The middle of a carrier robot's load deck has to open, so that the battery can be lifted out. This panel closes it and carries pallets like the rest of the deck.

Datum: centre of the opening, top of the supports.
- Opening: 1,061 x 493 mm. The surrounding deck is 4.76 mm thick, and pallets slide across the joint.
- Supports: rails along both long edges, inner faces at y = ±214.6; cross tubes 50.8 mm wide at x = ±277 and ±520.
- Threads in the supports: M4 at x = ±277 and ±520, y = 0 and ±228.
- Two stiffeners, 50.8 mm wide, are welded beneath at x = ±90.
- Load: up to 9.8 kN spread over the panel.
- It must lift out without prying at the edges. 150 a year.

Pallets slide over the joint, so the panel has to be flush: the same 4.76 mm S235 plate as the deck, with nothing standing proud. It is laser-cut to 1,060 x 492 mm, leaving 0.5 mm all round.

Its widest free strip lies between the cross tubes, 192 mm. With the whole 9.8 kN spread over the panel (0.019 MPa), that strip sees about 23 MPa, so no thicker plate is needed.

Twelve M4 holes are countersunk at 90 degrees, which sinks the heads into the surface.

With its stiffeners the panel weighs about 22 kg, and it offers no edge to grip. The two holes at x = ±277 on the centre line are therefore also tapped M6. With their M4 screws out, a T-handle goes into each and the panel comes straight up. No extra holes show.

It is powder coated with its stiffeners on.

The model, in CadQuery:

```python
"""Centre panel."""

import cadquery as cq

PLATE = 4.76
CLEAR = {3: 3.4, 4: 4.5, 5: 5.5, 6: 6.6, 8: 9, 10: 11}
SUNK = 2.24  # ISO 10642 head, in diameters
BOTH = (1, -1)
HATCH_X = 530
HATCH_Y = 246
HATCH_SCREW_XS, HATCH_SCREW_Y = (277, 520), 228
HATCH_SCREWS = [(s * x, y) for s in BOTH for x in HATCH_SCREW_XS for y in (-HATCH_SCREW_Y, 0, HATCH_SCREW_Y)]
HANDLE_SPOTS, HANDLE_THREAD = [(s * HATCH_SCREW_XS[0], 0) for s in BOTH], 6  # two screw holes are tapped for T-handles that lift the panel out

panel = (
    cq.Workplane("XY")
    .box(2 * HATCH_X, 2 * HATCH_Y, PLATE, centered=(True, True, False))
    .edges("|Z")
    .fillet(2)
    .faces(">Z")
    .workplane(origin=(0, 0, PLATE))
    .pushPoints(HATCH_SCREWS)
    .cskHole(CLEAR[4], SUNK * 4, 90)
    .faces(">Z")
    .workplane(origin=(0, 0, PLATE))
    .pushPoints(HANDLE_SPOTS)
    .hole(HANDLE_THREAD)
)

result = panel
```
